480 a year, four to a transformer. The oil drum at the end of the tank must come off for service, so each of its two feet needs a joint that can be undone: one half on the drum's foot, one on the tank's arm, and both the same piece.

Datum: the middle of the foot. The foot is an upright 10 mm plate, 480 mm long. Two 8 mm ribs stand on its outer side, 100 mm either way from the middle, and reach 80 mm out from the foot's midplane. Under the joint, a 15 mm arm runs along the same midplane, from the tank to 160 mm past the middle. The tank's rim ends 335 mm from the middle.

A road jolt can lift one foot with 1.4 kN. Spanners come from the outer side. Outdoors.

The joint is two flat plates face to face, so one laser-cut piece in S235 serves above and below.

It is 520 mm long, which leaves 20 mm for the weld beyond each end of the foot, and it stops 75 mm short of the rim. It is 150 mm wide but not centred: 55 mm lies inside the midplane and 95 mm outside, enough to carry the ribs.

Three 18 mm holes for M16 lie 45 mm outside the midplane, at the middle and 200 mm either way. There they miss both ribs and the arm, and a spanner reaches them from outside. The uplift acts inside the bolts, so the plates pry about their outer edge: 1.4 kN × 95/50 = 2.7 kN, or 0.9 kN a bolt. For that, 12 mm of plate is ample. Corners have an 8 mm radius, and the edges are broken by 0.5 mm.

CAD program (build123d, mm):

```python
"""Saddle plate. The origin lies in its lower face, at the plate's middle: 20 mm outside the foot's midplane. y points outward."""

import math
from build123d import *

EDGE_BREAK = 0.5  # at 45 degrees on the free edges of plates and flanges, for hands, cables and paint
SHELF_T = 12
SHELF_L = 520
SHELF_W = 150
SHELF_BOLTS = [(x, 25) for x in (-200, 0, 200)]


def outline(corners):
    """A face through corners (x, y) or (x, y, radius)."""
    if sum(a[0] * b[1] - a[1] * b[0] for a, b in zip(corners, [*corners[1:], corners[0]])) < 0:
        corners = corners[::-1]
    with BuildSketch() as sketch:
        Polygon(*[c[:2] for c in corners], align=None)
        for radius in sorted({c[2] for c in corners if c[2:] and c[2]}):
            fillet([v for v in sketch.vertices() if any(c[2:] == (radius,) and math.dist(c[:2], (v.X, v.Y)) < 1e-4 for c in corners)], radius)
    return sketch.sketch


def oblong(length, width, radius=0, x=0):
    return [(x + i * length / 2, j * width / 2, radius) for i, j in ((-1, -1), (1, -1), (1, 1), (-1, 1))]


def plate(corners, thickness, holes=(), centred=False):
    """A flat piece on z = 0, or astride it, with holes (x, y, d)."""
    with BuildPart() as part:
        with BuildSketch(Plane.XY.offset(-thickness / 2 * centred)):
            add(outline(corners))
            for d in sorted({hole[2] for hole in holes}):
                with Locations([hole[:2] for hole in holes if hole[2] == d]):
                    Circle(d / 2, mode=Mode.SUBTRACT)
        extrude(amount=thickness)
    return part.part


blank = plate(oblong(SHELF_L, SHELF_W, 8), SHELF_T, [(x, y, 18) for x, y in SHELF_BOLTS])
free = lambda middle: True
plane = Plane.XY

with BuildPart() as part:
    add(blank)
    chamfer([edge for face in part.faces().filter_by(plane) for edge in face.outer_wire().edges() if free(edge @ 0.5)], EDGE_BREAK)

result = part.part
```
